One part has to clamp the outer pole of a magnetic gripper onto its cylinder body. Heights are from the body's front face, which is 50 mm square.
- Body spigot: 43.92 mm, up to 4.5.
- Pole: flange 43.92 mm from 4.5 to 7.5, then 40 mm, which may grow to 40.15 mm in assembly. It must be centred on the spigot.
- Four M4 x 16 cap screws on a 38 mm square; heads 7 mm wide and 4 mm high; threads in the body 11 mm deep.
- A rubber pad, 49.5 mm across, lies flat at 10, over part of the screw heads.
- Switch grooves, two on each of two opposite sides of the body, 23 mm apart, 4.3 mm wide and 4.65 mm deep, must stay open to the front; the switches enter from the other end.
- Air and load lift the pole with 1.75 kN at worst; all the clamp must reach the flange.
- Stay within the body's outline; 2,000 a year.

To put the whole clamp on the flange, the cover must not touch the body. Its pocket is 7.3 mm deep over 7.5 mm of spigot and flange, so a 0.2 mm seam stays open. The pocket is 44 mm wide and fits both, which centres the pole. A 2.5 mm lip with a 40.2 mm bore presses on the flange.

Four M4 screws at 0.7 N m give about 3.5 kN, twice the lifting force. Counterbores 8 mm wide and 4.5 mm deep sink the heads 0.5 mm below the pad.

The outline is 49.5 mm square, just inside the body's. Open slots, 4.6 mm wide and 3.5 mm deep, carry on the switch grooves. Their floor lies 0.9 mm further out than the grooves', so the grooves stay open over most of their depth. They leave about 1.9 mm of wall to the pocket, and the clamp bends that wall, so they go no deeper and the screw torque has to be controlled.

It is milled from 6061-T6 plate, then anodised. Outline, pocket and holes come from one set-up, so the pocket and the screws agree.

The part in FreeCAD (millimetres):

```python
"""Front cover. Z = 0 is its back face, 0.2 mm in front of the body's front face."""

import FreeCAD as App
import Part
from FreeCAD import Vector

EDGE = 0.3  # edge break and small lead-in
PROFILE_R = 0.5
SWITCH_PITCH = 23
SPIGOT_D = 44
SPIGOT_HEIGHT = 4.5
COVER_SIDE = 49.5
COVER_THICKNESS = 9.8
COVER_GAP = 0.2  # open seam: the cover bears on the pole's flange alone; spigot, flange and pocket each hold 0.05
COVER_CORNER = 3.4
COVER_EDGE = 0.2
COVER_SLOT = 4.6
COVER_SLOT_DEPTH = 3.5  # the wall behind it carries the clamp's bending
COVER_BORE = 40.2
SCREW_PITCH = 38
SCREW_HOLE = 4.5
COUNTERBORE_D = 8
COUNTERBORE_DEPTH = 4.5
POLE_FLANGE = 3
COVER_POCKET = SPIGOT_HEIGHT + POLE_FLANGE - COVER_GAP


def cover_outline():
    """The cover's square with its corner flats, just inside the body's."""
    a = COVER_SIDE / 2
    b = a - COVER_CORNER
    points = [(a, -b), (a, b), (b, a), (-b, a), (-a, b), (-a, -b), (-b, -a), (b, -a), (a, -b)]
    return Part.Face(Part.makePolygon([Vector(x, y, 0) for x, y in points]))


def slot(x, y):
    """Face of a round-ended slot along Y, centred at (x, y)."""
    r = COVER_SLOT / 2
    h = COVER_SLOT_DEPTH - r
    p1, p2 = Vector(x + r, y - h, 0), Vector(x + r, y + h, 0)
    p3, p4 = Vector(x - r, y + h, 0), Vector(x - r, y - h, 0)
    curves = [
        Part.LineSegment(p1, p2),
        Part.Arc(p2, Vector(x, y + h + r, 0), p3),
        Part.LineSegment(p3, p4),
        Part.Arc(p4, Vector(x, y - h - r, 0), p1),
    ]
    return Part.Face(Part.Wire([c.toShape() for c in curves]))


def cover_section():
    """The cover's section, with open slots that carry on the body's switch slots."""
    slots = [slot(i * SWITCH_PITCH / 2, j * COVER_SIDE / 2) for i in (-1, 1) for j in (-1, 1)]
    return cover_outline().cut(slots).Faces[0]


cover = cover_section().extrude(Vector(0, 0, COVER_THICKNESS))
corners = [
    e
    for e in cover.Edges
    if abs(e.CenterOfMass.z - COVER_THICKNESS / 2) < 1e-4
    and max(abs(e.CenterOfMass.x), abs(e.CenterOfMass.y)) > COVER_SIDE / 2 - 1e-4
]
cover = cover.makeFillet(PROFILE_R, corners)
ends = [e for e in cover.Edges if abs(abs(e.CenterOfMass.z - COVER_THICKNESS / 2) - COVER_THICKNESS / 2) < 1e-4]
cover = cover.makeChamfer(COVER_EDGE, ends)

# Bore and pocket with their lead-ins; the pocket centres the outer pole on the body's spigot
profile = [
    (0, 0),
    (SPIGOT_D / 2 + EDGE, 0),
    (SPIGOT_D / 2, EDGE),
    (SPIGOT_D / 2, COVER_POCKET),
    (COVER_BORE / 2 + EDGE, COVER_POCKET),
    (COVER_BORE / 2, COVER_POCKET + EDGE),
    (COVER_BORE / 2, COVER_THICKNESS),
    (0, COVER_THICKNESS),
    (0, 0),
]
bore = Part.Face(Part.makePolygon([Vector(r, 0, z) for r, z in profile]))
cover = cover.cut(bore.revolve(Vector(0, 0, 0), Vector(0, 0, 1), 360))

for x in (-SCREW_PITCH / 2, SCREW_PITCH / 2):
    for y in (-SCREW_PITCH / 2, SCREW_PITCH / 2):
        cover = cover.cut(Part.makeCylinder(SCREW_HOLE / 2, COVER_THICKNESS, Vector(x, y, 0)))
        floor = Vector(x, y, COVER_THICKNESS - COUNTERBORE_DEPTH)
        cover = cover.cut(Part.makeCylinder(COUNTERBORE_D / 2, COUNTERBORE_DEPTH, floor))

result = cover
Part.show(result)
```
